A drink can stands in a net bag that hangs through the cloth armrest of a camping chair. This ring frames the opening from above. Datum: the can's axis, where the ring meets the cloth.

- The standard can, 66 mm in diameter, goes in and out unseen.
- The armrest's nearest edge is 55 mm from the axis, and tape covers 8 mm of it.
- Under the ring lie two plies, armrest and net rim, each 0.5 mm thick. They must be gripped so that the net can't pull out.
- From below, a flat polypropylene ring 2.5 mm thick closes on the plies. It is made to suit this one, and the two stay together for good.
- The net's wall hangs just inside that lower ring, and its mouth must stay round.
- A full can weighs about 0.35 kg; elbows and bags knock the ring.
- 200,000 a year, outdoors.

The lower ring is polypropylene, so this one is too: the same plastic can be welded to itself, and the joint needs no screws. It is injection moulded in a plain two-part mould.

The bore is 76 mm, 10 mm more than the can, and opens upward at 10° to guide it in. The flange is 94 mm across, which is all that the armrest leaves inside its tape. It is 2 mm thick, with a 1.2 mm radius where arms touch it.

Twelve studs of 3 mm go down through both plies. They are 3.3 mm long: 0.8 mm for the cloth, squeezed from 1.0, and 2.5 mm for the lower ring, into which they are welded. Each has a 0.5 mm lead-in to find its hole. They also pin the net's rim against pulling out.

A collar 1.5 mm thick reaches down 6 mm, past the lower ring, and holds the net's mouth round.

The model, in FreeCAD:

```python
"""Cup ring."""

import math

import FreeCAD as App
import Part
from FreeCAD import Vector

DRAFT = 0.6
COLLAR = 1.5
FLANGE = 2
FLANGE_R = 1.2
BACK_H = 2.5
STUD_D, STUD_LEAD, SQUEEZE = 3, 0.5, 0.2  # the halves close SQUEEZE tighter than the cloth is thick
CUP_BORE, CUP_D, CUP_NECK, CUP_STUDS = 76, 94, 6, (44.2, 12)  # takes a 66 mm drink can
CLOTH = 0.5
GRIP = 2 * CLOTH - SQUEEZE  # between this ring and the lower one, for the two plies


def flare(height, angle):
    """How far a drafted wall leans over its height."""
    return height * math.tan(math.radians(angle))


bore_r = CUP_BORE / 2
rim_r = CUP_D / 2
neck_r = bore_r + COLLAR

profile = Part.makePolygon(
    [
        Vector(bore_r, 0, 0),
        Vector(bore_r + flare(FLANGE, 10), 0, FLANGE),
        Vector(rim_r - flare(FLANGE, 1), 0, FLANGE),
        Vector(rim_r, 0, 0),
        Vector(neck_r, 0, 0),
        Vector(neck_r - flare(CUP_NECK, DRAFT), 0, -CUP_NECK),
        Vector(bore_r + flare(CUP_NECK, 1), 0, -CUP_NECK),
        Vector(bore_r, 0, 0),
    ]
)
front = Part.Face(profile).revolve(Vector(0, 0, 0), Vector(0, 0, 1), 360)
top_edges = [e for e in front.Edges if abs(e.CenterOfMass.z - FLANGE) < 1e-4]
front = front.makeFillet(FLANGE_R, [max(top_edges, key=lambda e: e.Length)])

stud_h = GRIP + BACK_H
stud = Part.makeCylinder(STUD_D / 2, stud_h, Vector(CUP_STUDS[0], 0, -stud_h))
tip_edge = min(stud.Edges, key=lambda e: e.CenterOfMass.z)
stud = stud.makeChamfer(STUD_LEAD, [tip_edge])
studs = [
    stud.rotated(Vector(0, 0, 0), Vector(0, 0, 1), i * 360 / CUP_STUDS[1])
    for i in range(CUP_STUDS[1])
]

result = front.fuse(studs).removeSplitter()
Part.show(result)
```
